The visible plate of a latch in a bathroom door's edge. It also stops the spring bolt on its way out. Datum: its outer face and centre, long side upright.

- Recess in the door: for a 57 x 25.4 mm plate, at least 3.5 mm deep, shared with a 2 mm steel backing plate behind.
- Bolt nose: 17 mm round, cut to 12 mm thick across the door. Its 19.1 mm shoulder strikes the back of this plate at each closing.
- Two 4 mm countersunk wood screws, 41 mm apart, with 8 mm heads, flush.
- The backing plate has 7.5 mm holes on the screw centres, opening to 8.5 mm at its rear. The two plates must stay together for good, before the latch reaches the door.
- Matte black, humid air.
- 100,000 a year.

The recess leaves 1.5 mm for this plate, so it is stamped from 1.5 mm DC01 steel and powder coated black. Its outline is 57 x 25.4 mm, with 2 mm corners.

The opening follows the nose with 0.3 mm all round: 17.6 mm high and 12.6 mm wide. The shoulder still overlaps it by 3.2 mm on each flat side, which is where it lands.

To join the plates I add no rivets. The tool draws a collar behind each screw hole, 7.3 mm outside and 5.8 mm inside. It passes through the backing plate and is flared into the wider rear of that hole at assembly, ending level with the back, so the pair stays 3.5 mm thick. The wood screws run through the collars. Their 90 degree countersinks are 1.1 mm deep and leave a 0.4 mm land in the sheet under each head.

The model, in FreeCAD:

```python
"""Faceplate. A collar behind each screw hole is flared into the backing plate."""

import FreeCAD as App
import Part
from FreeCAD import Vector

play = 0.1
head_d = 17
head_t = 12
plate_h, plate_w, plate_t, plate_r, plate_holes = 57, 25.4, 1.5, 2, 41  # 2 1/4 x 1 inch faceplate
backing_t, eyelet_flare = 2, 0.5
wood_head_d = 8
wood_hole = 5.8
eyelet_d = wood_hole + plate_t
screw_places = [(0, -plate_holes / 2), (0, plate_holes / 2)]


def turned(*profile):
    """A body of revolution about z, from (radius, z) points."""
    points = [Vector(x, 0, z) for x, z in profile]
    face = Part.Face(Part.makePolygon(points + points[:1]))
    return face.revolve(Vector(0, 0, 0), Vector(0, 0, 1), 360)


def centred_box(width, height):
    return Part.makeBox(width, height, plate_t, Vector(-width / 2, -height / 2, -plate_t))


def upright_edges(shape):
    return [
        e
        for e in shape.Edges
        if isinstance(e.Curve, Part.Line) and abs(e.tangentAt(e.FirstParameter).z) > 0.999
    ]


def bolt_section(gap=0.0):
    flats = centred_box(head_t + 2 * gap, 2 * head_d)
    section = Part.makeCylinder(head_d / 2 + gap, plate_t, Vector(0, 0, -plate_t)).common(flats)
    return section.makeFillet(1, upright_edges(section))


def faceplate_flat():
    flat = centred_box(plate_w, plate_h)
    flat = flat.makeFillet(plate_r, upright_edges(flat))
    return flat.cut(bolt_section(3 * play))


straight = 0.0

r, end = eyelet_d / 2, -plate_t - (straight or backing_t)
lip = 0 if straight else eyelet_flare + play
collar = turned((0, 0), (r, 0), (r, end + eyelet_flare + play), (r + lip, end), (0, end))

plate = faceplate_flat()
for x, y in screw_places:
    plate = plate.fuse(collar.translated(Vector(x, y, 0)))

for x, y in screw_places:
    hole = Part.makeCylinder(wood_hole / 2, 1 - end, Vector(x, y, 0), Vector(0, 0, -1))
    # 90 degree countersink, as deep as its radius
    sink = Part.makeCone(wood_head_d / 2, 0, wood_head_d / 2, Vector(x, y, 0), Vector(0, 0, -1))
    plate = plate.cut(hole).cut(sink)

result = plate.removeSplitter()
Part.show(result)
```
